- Side plate of a rig's rear coil, on the side toward the centre. It also carries two smaller coils that pass through it at right angles.
- Datum: the rear coil's axis, 123 mm above the bench, seen from behind.
- Pins tapped M2.5: on radius 90 every 22.5° from the x axis, except at 45°; also (0, 118.3), (118.3, 0), (86, -85) and (52, -108).
- M3 ties: (-118.3, 0), (±113, -116), (63.6, 63.6).
- Each smaller coil fills x = 28 to 52 on its side; its winding reaches 76 high here.
- Those coils' 3 mm side plates, centred on x = ±29.5 and ±50.5, end in tenons that enter this plate by 2.3 and reach y = ±80.
- Sheet thickness varies by ±0.15.
- Load: 12 N down, from the tenons.
- Ten needed yearly.

The plate has to locate the two coils sideways and carry them, without fighting their tolerances. I cut it by laser from 3 mm acrylic, so the locating edges cost nothing extra.

The opening is a circle of radius 85 with flats at ±77, just above the windings. Four notches in each flat take the tenons. The inner notches are 3.6 wide and locate the coils. The outer ones are 4.2 wide and only carry, because a coil's thickness varies with its sheets and would jam in two tight notches.

The lower notches end at -80, where the tenons stand; the upper ones end at 80.6, so nothing binds above. Each lower notch carries about 3 N on 3 x 2.3 mm, or 0.4 MPa. The nearest pin hole is 2.5 mm from a notch corner. The outside is a ring of radius 123 on feet 246 wide.

The part in OpenSCAD (millimetres):

```openscad
// Rear inner upright.

$fn = 96;

CENTRE_Z = 123;
SHEET = 3;
PLAY = 0.3;                      // between cut plates, and between a winding and its former
SCREW_HOLE = 3.4;
SMALL_HOLE = 3;
PIN_D = 6;
OUTER_R = 115;
OUTER_PINS = 16;
OUTER_PIN_R = 90;
UPRIGHT_BORE_R = 85;
UPRIGHT_FLAT = 77;
OUTER_KEEPER_R = OUTER_R + PLAY + PIN_D / 2;
FOOT_X = 123;
FOOT_TIE = [113, -116];
TOE_R = 1;
NECK_ANGLE = 37;
NECK_R = 18;
NECK_SWEEP = 112;
MIDDLE_W = 18;
MIDDLE_GAP = 56;
TENON_TOP = 80;
BOX_FEET = [[86, -85], [52, -108]];

function circle_of(radius, count) = [for (k = [0 : count - 1]) polar(radius, k * 360 / count)];

function polar(radius, angle) = [radius * cos(angle), radius * sin(angle)];

function arc(centre, radius, start, sweep, steps) =
    [for (i = [0 : steps]) centre + polar(radius, start + sweep * i / steps)];

OUTER_PIN_PLACES = concat(circle_of(OUTER_PIN_R, OUTER_PINS), [[0, OUTER_KEEPER_R]]);
REAR_TOP_TIE = OUTER_PIN_PLACES[OUTER_PINS / 4 - OUTER_PINS / 8];
REAR_PIN_PLACES = concat(
    [for (p = OUTER_PIN_PLACES) if (p != REAR_TOP_TIE) p],
    [[OUTER_KEEPER_R, 0]],
    BOX_FEET
);
REAR_TIES = [[-OUTER_KEEPER_R, 0], FOOT_TIE, [-FOOT_TIE[0], FOOT_TIE[1]], REAR_TOP_TIE];

// The ring on its flared feet, with the screw holes; the origin is on the coil's axis.
module upright_blank(pins, ties) {
    // The hollow of the neck, outside the ring and tangent to it.
    hollow_centre = polar(CENTRE_Z + NECK_R, -NECK_ANGLE);
    hollow_start = 180 - NECK_ANGLE;
    hollow_end = hollow_start + NECK_SWEEP;

    // The top of the foot, tangent to the hollow and ending at the toe.
    foot_start = hollow_centre + polar(NECK_R, hollow_end);
    chord = [FOOT_X, -CENTRE_Z] - foot_start;
    inward = polar(1, hollow_end);
    foot_r = (chord * chord) / (2 * (chord * inward));
    foot_centre = foot_start + foot_r * inward;
    foot_angle = hollow_end - 180;
    toe = [FOOT_X, -CENTRE_Z] - foot_centre;
    toe_angle = atan2(toe[1], toe[0]);

    side = concat(
        arc([0, 0], CENTRE_Z, 90, -90 - NECK_ANGLE, 180),
        arc(hollow_centre, NECK_R, hollow_start, NECK_SWEEP, 48),
        arc(foot_centre, foot_r, foot_angle, toe_angle - foot_angle, 48)
    );

    difference() {
        offset(r = TOE_R) offset(delta = -TOE_R)
            polygon(concat(side, [for (i = [len(side) - 1 : -1 : 1]) [-side[i][0], side[i][1]]]));
        for (p = pins)
            translate(p) circle(d = SMALL_HOLE);
        for (p = ties)
            translate(p) circle(d = SCREW_HOLE);
    }
}

notches = [MIDDLE_GAP / 2 + SHEET / 2, MIDDLE_GAP / 2 + MIDDLE_W + 1.5 * SHEET];

module opening() {
    intersection() {
        circle(UPRIGHT_BORE_R, $fn = 360);
        square([2 * UPRIGHT_BORE_R + 2, 2 * UPRIGHT_FLAT], center = true);
    }
    square([2 * notches[1], 2 * UPRIGHT_FLAT], center = true);
    for (i = [0, 1], side = [1, -1])
        translate([side * notches[i], PLAY])
            square([SHEET + 2 * (i + 1) * PLAY, 2 * (TENON_TOP + PLAY)], center = true);
}

linear_extrude(SHEET)
    difference() {
        upright_blank(REAR_PIN_PLACES, REAR_TIES);
        opening();
    }
```
